A powder gun lift needs a support for its lower end-of-travel switch, standing on a 10 mm deck of weldable steel whose top is height zero. The switch is 30 x 18 x 10 mm and is held by two M3 x 10 screws, side by side 11 mm apart at height 68.5 mm, with their heads seated 6.5 mm from its back; a steel flag passes 12.1 mm in front of the mounting face and never touches it. Behind that face the deck ends after 5.4 mm and a sheet cover follows at 6.2 mm; the support sees only vibration, and 120 are needed a year.

The space behind the mounting face settles the thickness. A 5 mm plate stays on the deck with 0.4 mm to spare and clears the cover by 1.2 mm, so there is no room for a foot flange behind it. I weld it upright instead.

It is a plain rectangle, laser-cut from S235, 30 mm wide and 80 mm high. That is wider than the 18 mm switch and leaves 11.5 mm of steel above the screw line.

The two M3 threads are cut straight into the plate. The screws reach 10 − 6.5 = 3.5 mm into it, a little over one diameter, which is enough for a light switch. No nuts are needed in the narrow gap behind.

CAD program (CadQuery, mm):

```python
"""Switch post, drawn lying down: its height runs along y from the deck's top at y = 0, and the switch goes on the face at z = 5."""

import cadquery as cq

SIDES = (-1, 1)
SKIN = 1.5
HOUSING_TOP = 360
WALL_TOP = HOUSING_TOP - SKIN
HEAD_T = 5
LIMIT_HOLES = 11
LIMIT_EYE = 16
LIMIT_PAST = 6  # from the carriage's flag at the end of the stroke to the middle of the sensing face
SWITCH_POST = (30, 80)
ARM_Z, ARM_RISE, LIFT = 2125, 45, (-1525, 575)
CARRIAGE_Z = ARM_Z - ARM_RISE
CHANNEL_L = 200
FRAME_T = 6
CARRIAGE_HALF = CHANNEL_L / 2 + FRAME_T
LIMIT_Z = [CARRIAGE_Z + end + s * (CARRIAGE_HALF + LIMIT_PAST + LIMIT_EYE) for s, end in zip(SIDES, LIFT)]


result = (
    cq.Workplane("XY")
    .box(*SWITCH_POST, HEAD_T, centered=(True, False, False))
    .faces(">Z")
    .workplane(origin=(0, 0, 0))
    .pushPoints([(s * LIMIT_HOLES / 2, LIMIT_Z[0] - WALL_TOP) for s in SIDES])
    .hole(3)
)
```
